This post carries the live ends of a 12 kV outdoor fuse and is held at its waist by an earthed steel clamp. Measured from its lower end face, the clamp is 30 mm high, centred at 174 mm and bored 68 mm; the upper end face is at 325 mm, and 5 mm of scatter is taken up elsewhere. Each end receives a 20 mm square metal spigot reaching 21 mm in, with an M12 bolt head and a 24 mm washer behind it down to 31 mm, all set in cement. Creepage from either end to the clamp must be at least 240 mm, in rain, and nothing may stand more than 60 mm from the axis. A cable pulls sideways with 150 N, 47 mm above the upper end. We need 20,000 a year.

Rain and 25 years of sun suit glazed porcelain, turned from a clay cylinder and fired. Turning wants round shapes and generous radii, so the shed roots have 4 mm.

The upper side is the short one: 136 mm from clamp to end. Each 102 mm shed adds about 22 mm of surface, so five give 246 mm and four would fall short. Six sit below at the same 25.5 mm pitch. Their tops slope 22° to shed water.

The end pockets are 40 mm deep and widen from 32 mm at the mouth to 36 mm, so the set cement cannot pull out. They stay unglazed for grip. Between them 245 mm of solid porcelain remains. The side load gives 27 N·m at the clamp, only 0.9 MPa in the 68 mm core.

CAD program (FreeCAD, mm):

```python
"""Insulator."""

import FreeCAD as App
import Part
from FreeCAD import Vector
from math import cos, radians, sin, tan

POST_L = 325
CORE_D = 68
POST_EDGE = 4
SHED_D, SHED_PITCH, SHED_RIM, SHED_ROOT = 102, 25.5, 4.5, 4
SHED_TOP, SHED_UNDER = 22, 8  # slopes of the flanks
SHED_ROWS = ((17.5, 6), (202.5, 5))  # height of the first shed, count
POCKET_MOUTH, POCKET_FOOT, POCKET_L = 32, 36, 40  # dovetailed, sanded and unglazed to key the cement


def polar(length, angle):
    return Vector(length * cos(radians(angle)), 0, length * sin(radians(angle)))


def rounded(before, corner, after, radius):
    """Arc that rounds the corner between two straight lines."""
    u = (before - corner).normalize()
    v = (after - corner).normalize()
    half = u.getAngle(v) / 2
    setback = radius / tan(half)
    middle = corner + (u + v).normalize() * (radius / sin(half) - radius)
    return Part.Arc(corner + u * setback, middle, corner + v * setback)


core, rim = CORE_D / 2, SHED_D / 2 - SHED_RIM
foot, head = Vector(0, 0, 0), Vector(0, 0, POST_L)
core_foot, core_head = Vector(core, 0, 0), Vector(core, 0, POST_L)

# Half section: the axis, then the arcs up the outside, joined by straight lines
curves = [Part.LineSegment(head, foot), rounded(foot, core_foot, core_head, POST_EDGE)]
for z in (first + i * SHED_PITCH for first, count in SHED_ROWS for i in range(count)):
    top, under = (Vector(rim, 0, z) + polar(SHED_RIM, a) for a in (90 - SHED_TOP, SHED_UNDER - 90))
    top_root = Vector(core, 0, top.z + (top.x - core) * tan(radians(SHED_TOP)))
    under_root = Vector(core, 0, under.z - (under.x - core) * tan(radians(SHED_UNDER)))
    curves += [
        rounded(core_foot, under_root, under, SHED_ROOT),
        Part.Arc(under, Vector(SHED_D / 2, 0, z), top),
        rounded(top, top_root, core_head, SHED_ROOT),
    ]
curves.append(rounded(core_foot, core_head, head, POST_EDGE))

edges = []
for curve, following in zip(curves, curves[1:] + curves[:1]):
    edges.append(curve.toShape())
    edges.append(Part.LineSegment(curve.EndPoint, following.StartPoint).toShape())
section = Part.Face(Part.Wire(edges))
post = section.revolve(Vector(0, 0, 0), Vector(0, 0, 1), 360)

pocket = Part.makeCone(POCKET_MOUTH / 2, POCKET_FOOT / 2, POCKET_L)
pocket = pocket.makeFillet(4, [e for e in pocket.Edges if e.BoundBox.ZMin > POCKET_L - 0.01])
top_pocket = pocket.mirror(Vector(0, 0, POST_L / 2), Vector(0, 0, 1))

result = post.cut(pocket).cut(top_pocket)
Part.show(result)
```
